A vacuum chamber's flat wall has a 40 mm viewing hole, closed by a glass disc 54 mm across and 8 mm thick that lies on an O-ring let into the wall; this part must hold the disc there without narrowing the view. On the glass's air side lies a rubber washer, 54 mm outside, 44 mm inside and 1.5 mm thick, which is to be squeezed by 0.3 mm, and a 2 mm cover sheet on the wall leaves an 85 mm hole about the same axis. Under vacuum the air presses the glass on with 160 N, but in a vented chamber only this part does; the wall is at about 45 °C and may be tapped 15 mm deep outside the glass, and 40 parts are needed a year.

The air does the clamping under vacuum, so this ring only has to keep the glass on its O-ring when the chamber is vented. It never meets the vacuum, and 6061 turned from bar is strong enough.

A pocket 54.5 mm wide and 9.2 mm deep takes glass and washer: 8 + 1.5 - 0.3. The rim round it bottoms on the chamber wall, so the pocket's depth sets the squeeze, however hard the screws are tightened. Behind the washer the bore is 42 mm, wider than the 40 mm viewing hole.

The outside is 84 mm, which passes the cover sheet's hole with 0.5 mm all round. Three M4 screws on a 70 mm circle go through the 12 mm thick rim, with 5.5 mm of metal between their holes and the pocket. A neck of 58 mm stands out to 24 mm from the wall; the screw heads clear it by 2.5 mm.

CAD program (CadQuery, mm):

```python
"""Viewport flange."""

import cadquery as cq

CLEARANCE = {3: 3.4, 4: 4.5, 5: 5.5, 6: 6.6, 8: 9, 10: 11, 12: 13.5}
VIEWPORT_D = 84
VIEW_GLASS = (54, 8)
VIEW_WASHER_T, VIEW_WASHER_SQUEEZE = 1.5, 0.3

r = VIEWPORT_D / 2
flange = (
    cq.Workplane("XZ")
    .polyline([(21, 0), (r, 0), (r, 10), (r - 2, 12), (29, 12), (29, 23), (28, 24), (22, 24), (21, 23)])
    .close()
    .revolve(360, (0, 0), (0, 1))
)

# Seat for the glass and its washer
seat = (
    cq.Workplane("XY")
    .circle((VIEW_GLASS[0] + 0.5) / 2)
    .extrude(VIEW_GLASS[1] + VIEW_WASHER_T - VIEW_WASHER_SQUEEZE)
)

# Clearance holes for the M4 screws
holes = (
    cq.Workplane("XY")
    .polarArray(35, 20, 360, 3)
    .circle(CLEARANCE[4] / 2)
    .extrude(12)
)

result = flange.cut(seat).cut(holes)
```
